Guides steel wire of 0.8 to 1.6 mm from a spool into a pair of feed rolls. Distances are along the wire's line, from the middle of the feed unit toward the spool.

- Holder: a 6 mm bore from 49 to 68, open at both ends, with an M4 lock screw pressing from the side at 60.
- Pinch point at 28. Drive roll: radius 15, centre 14.7 below the line. Pressure roll: radius 13, centre 13.3 above it.
- The wire leaves the spool about 170 mm behind the tube and wanders up to 55 mm to one side.
- It runs at up to 600 cm/min, dry, with some rust and dust.
- Must come out for cleaning. 400 a year.

Wire drags across the mouth all day, so the tube is stainless steel, turned and drilled from both ends. Brass would be easier to drill but would wear sooner.

A shoulder, 8 mm across, stops against the holder's end at 68 and sets the depth. The 5.96 mm seat slides into the bore. From there the tube narrows to a 3.4 mm nose at 38, only 10 mm from the pinch point; the taper leaves 1.4 mm to the drive roll, where a full-width nose would leave 0.4.

At the spool's end the bore is 3.5 mm with a small flare, to take wire that comes in at an angle. It narrows to 2.2 mm to aim the wire at the groove. The narrow bore begins at 62, just past the lock screw, so the screw presses on 1.9 mm of wall.

Between the two bores lies a 60 degree funnel, 1.1 mm long, from 62 to 63.1; a 3.5 mm drill ground to that point cuts it. A plain 140 degree drill point would leave a step only 20 degrees off square, which would catch the wire's cut end when a new spool is threaded: a 1.2 mm wire that lies along the 3.5 mm bore has its middle 1.15 mm off the axis, outside the edge of the 2.2 mm hole at 1.1.

The model, in CadQuery:

```python
"""Inlet tube. z from the middle of the feed unit toward the spool; its shoulder lies on the holder's end."""

import cadquery as cq

GUIDE_BORE = 2.2
PLATE_U = 68
GUIDE_SEATS, SEAT_PLAY, GUIDE_NOSE, INLET_D, INLET_END = (8, 6), 0.04, 38, 8, 102  # seats: of outlet and inlet
INLET_BORE = (3.5, 62)

r, seat, (wide, step) = GUIDE_BORE / 2, (GUIDE_SEATS[1] - SEAT_PLAY) / 2, INLET_BORE
tube = (
    cq.Workplane("XZ")
    .polyline([
        (r, GUIDE_NOSE), (1.7, GUIDE_NOSE), (seat, GUIDE_NOSE + 7), (seat, PLATE_U), (INLET_D / 2, PLATE_U), (INLET_D / 2, INLET_END - 0.5),
        (INLET_D / 2 - 0.5, INLET_END),
        (wide / 2 + 0.35, INLET_END), (wide / 2, INLET_END - 0.35),
        (wide / 2, step + (wide / 2 - r) * 3**0.5), (r, step),  # a 60 degree funnel leads the wire's cut end in
    ])
    .close()
    .revolve(360, (0, 0, 0), (0, 1, 0))
)

result = tube
```
